When a user refills a window robot, spilt water must not run down between the cover and the tank's neck to the electronics; this seal closes that gap. The neck's flat end is 14.6 mm across outside, and its bore opens to 11.4 mm; the cover's seat lies parallel 1.4 mm above it, with a 12 mm hole on the same axis, through which a soft plug with an 11.1 mm bead is pushed. The cover is lowered straight on and may be taken off for repair, with only a light force to spare for the seal, and 100,000 are needed a year.

A light closing force and two moulded faces that vary in height call for something soft. Closed-cell foam does this with little load, where solid rubber would push the cover up.

The ring is 2 mm thick and is squeezed to 1.4 mm, by 30%. It still touches if the gap grows by a few tenths.

Its 11.4 mm hole matches the mouth of the neck and clears the plug's bead by 0.15 mm a side, so the plug doesn't drag it out. The outside is 16 mm, a little over the neck. Between the cover's hole and the neck's edge, a band 1.3 mm wide is clamped on both faces. A plain ring is die cut from sheet with an adhesive back. It is stuck to the neck's end, in line with the bore, as nothing else keeps it in place while the cover is lowered or off.

CAD program (OpenSCAD, mm):

```openscad
// Neck gasket.

$fn = 96;

FILLER_D = 10.4;
NECK_D = 15;

NECK_GASKET = [NECK_D + 1, FILLER_D + 1, 2];

eps = 0.01;

module ring(outer, inner, height) {
    difference() {
        cylinder(d = outer, h = height);
        translate([0, 0, -eps])
            cylinder(d = inner, h = height + 2 * eps);
    }
}

ring(NECK_GASKET[0], NECK_GASKET[1], NECK_GASKET[2]);
```
